Upper guard over the heated, removable end of a valve. It stays on while that end is unscrewed. Plan from the bore's axis, heights from the valve's lower face.

- It starts at y -242.5 and laps over a lower shell, whose wall ends at 80. That wall's outline wraps (-264, -318) r 15, (-254, -353) hollow r 6, (-236, -363) r 12, (12, -340) r 204, (218, -364) r 12, (236, -353) hollow r 6, (237, -320) r 17, (64, -255) r 200, (84, -108) r 180, (0, 0) r 222, (-189, -135) r 90.
- Seven 2.9 mm screws join the lap at height 74, at 89 mm pitch, the middle one at 266 degrees about (12, -340).
- M4 spacers end at 120: (-230, -305), (0, -520), (210, -305), (0, -270). Heads are 2.2 mm high.
- A 5 mm key reaches two screws along y, at x -261 and 247, height 99.
- A reset button, top at 121, needs a pluggable 22 mm opening at (225, -262).
- 80 C inside; 400 a year; flame retardant.

The guard is vacuum formed from 3 mm flame-retardant polycarbonate, then routed and drilled. Its walls have 3 degrees of draft, and the top edge is rounded to 6 mm.

The top lies at 126, so its inside at 123 clears the reset button by 2 mm. Four dimples, 3 mm deep, bring the wall down onto the spacers at 120 and hide the screw heads.

The skirt steps outwards and runs down to 65, so it overlaps the lower wall by 15 mm with 0.4 mm of play. That covers the gap and leaves room for the seam screws, which pass through 3.2 mm holes.

Two windows, 18 x 24 mm, are cut in the front wall in line with the screws. A long key goes straight through them, so the guard need not come off for service. A 22 mm hole over the reset button takes a standard snap-in plug.

The part in FreeCAD (millimetres):

```python
"""Upper bonnet shell."""

import FreeCAD as App
import Part
from FreeCAD import Vector
from math import acos, atan2, cos, degrees, hypot, radians, sin, tan

Z = Vector(0, 0, 1)


def polar(r, angle, about=(0, 0)):
    return about[0] + r * cos(radians(angle)), about[1] + r * sin(radians(angle))


def oblong(x0, y0, x1, y1, r):
    return [(x0 + r, y0 + r, r), (x1 - r, y0 + r, r), (x1 - r, y1 - r, r), (x0 + r, y1 - r, r)]


def grown(plan, by):
    return [(x, y, r + by) for x, y, r in plan]


FLANGE_R = 212
JOINT_Y = -241
BODY_ROUNDS = [(84, -108, 170), (0, 0, FLANGE_R), (-189, -135, 80)]
WALL = 3
DRAFT = 3
EDGE_R = 6
JOINT_GAP = 3
LAP_PLAY, LAP_DRAFT, SHOULDER = 0.4, 1.2, 2
SEAM_GRIP, SEAM_HOLE = 6.8, 3.2
COVER_TOP, LAP_LOW, LAP_TOP, SEAM_Z = 126, 65, 80, 74
COVER_PLAN = [*grown(BODY_ROUNDS, 10), (-264, -318, 15), (-254, -353, -6), (-236, -363, 12), (12, -340, 204),
              (218, -364, 12), (236, -353, -6), (237, -320, 17), (64, -255, 200)]
BONNET_DIMPLES = [(-230, -305), (0, -520), (210, -305), (0, -270)]
DIMPLE_R, DIMPLE_DEEP = 5.5, 3
BEND_R = 4.5
PLUGGED_WELL = (225, -262)
WELL_HOLE = 22
KEY_WINDOWS = [oblong(x0, 91, x1, 115, 4) for x0, x1 in ((-270, -252), (233, 251))]
KEY_WINDOW_Y = -318


def wrap(plan):
    """Each circle of a plan as (centre, radius, the angle at which the outline meets it, the angle that it turns)."""
    circles = [(*c, 0)[:3] for c in plan]
    normals = [degrees(atan2(b[1] - a[1], b[0] - a[0]) - acos((a[2] - b[2]) / hypot(b[0] - a[0], b[1] - a[1])))
               for a, b in zip(circles, circles[1:] + circles[:1])]
    return [((x, y), r, start, (end - start) % 360 - 360 * (r < 0))
            for (x, y, r), start, end in zip(circles, normals[-1:] + normals, normals)]


def outline(plan, z=0):
    arcs = [(r, [Vector(*polar(r, start + turn * k / 2, centre), z) for k in range(3)])
            for centre, r, start, turn in wrap(plan)]
    edges = []
    for (r, arc), (_, after) in zip(arcs, arcs[1:] + arcs[:1]):
        if r:
            edges.append(Part.Arc(*arc).toShape())
        edges.append(Part.LineSegment(arc[2], after[0]).toShape())
    return Part.Wire(edges)


def upright(plan):
    """The face of a plan, stood up in the XZ plane."""
    return Part.Face(outline(plan)).rotated(Vector(0, 0, 0), Vector(1, 0, 0), 90)


def rounded(shape, z, r):
    """The shape with its edges at height z filleted."""
    return shape.makeFillet(r, [e for e in shape.Edges if abs(e.CenterOfMass.z - z) < 0.1])


def seam(circle, middle, step, counts):
    """Evenly spaced places on the lap, round one circle of the cover and on along its tangents: (point, outward)."""
    centre, r, start, turn = wrap(grown(COVER_PLAN, SEAM_GRIP - WALL))[circle]
    places = []
    for k in counts:
        wanted = (middle - start) % 360 + k * step
        bent = min(max(wanted, 0), turn)
        at = polar(r * radians(wanted - bent), start + bent + 90, polar(r, start + bent, centre))
        places.append((Vector(*at, SEAM_Z), Vector(*polar(1, start + bent), 0)))
    return places


BONNET_SEAM = seam(6, 266, 24.5, range(-3, 4))


def cover_form(inset):
    """The solid under the cover's outside (inset 0) or inside (inset WALL), crown up with a skirt that laps over the lower half."""
    top, bend, walls = COVER_TOP - inset, BEND_R - inset, grown(COVER_PLAN, -inset)
    lap, shoulder = grown(walls, WALL + LAP_PLAY), LAP_TOP + SHOULDER - 0.4 * inset
    floor = DIMPLE_R + 0.4 * inset

    dimple = upright([(0, top - DIMPLE_DEEP), (floor, top - DIMPLE_DEEP), (DIMPLE_R + 4.9, top - bend, -bend),
                      (DIMPLE_R + 6, top), (0, top + 1)]).revolve(Vector(0, 0, 0), Z, 360)

    crown = Part.makeLoft([outline(walls, LAP_TOP),
                           outline(grown(walls, -(top - LAP_TOP) * tan(radians(DRAFT))), top)], True, True)
    crown = rounded(crown, top, EDGE_R - inset)
    for x, y in BONNET_DIMPLES:
        crown = crown.cut(dimple.translated(Vector(x, y, 0)))

    lapped = Part.makeLoft([outline(grown(lap, (shoulder - LAP_LOW) * tan(radians(LAP_DRAFT))), LAP_LOW),
                            outline(lap, shoulder),
                            outline(grown(lap, -(WALL + 1)), shoulder + WALL + 1)], True, True)
    lapped = rounded(lapped, shoulder, bend)
    return crown.fuse(lapped).removeSplitter()


# the formed shell, on the bonnet's side of the joint
bonnet_side = Part.makeBox(800, 600, 200, Vector(-400, JOINT_Y - JOINT_GAP / 2 - 600, 0))
cover = cover_form(0).cut(cover_form(WALL)).common(bonnet_side)

# the holes of its lap
holes = [Part.makeCylinder(SEAM_HOLE / 2, 3 * WALL, at, -out) for at, out in BONNET_SEAM]

for window in KEY_WINDOWS:
    holes.append(upright(window).translated(Vector(0, KEY_WINDOW_Y, 0)).extrude(Vector(0, -50, 0)))

for x, y in BONNET_DIMPLES:
    holes.append(Part.makeCylinder(5 / 2, WALL + 1, Vector(x, y, COVER_TOP - DIMPLE_DEEP), -Z))
holes.append(Part.makeCylinder(WELL_HOLE / 2, WALL, Vector(*PLUGGED_WELL, COVER_TOP), -Z))

for hole in holes:
    cover = cover.cut(hole)

result = cover.removeSplitter()
Part.show(result)
```
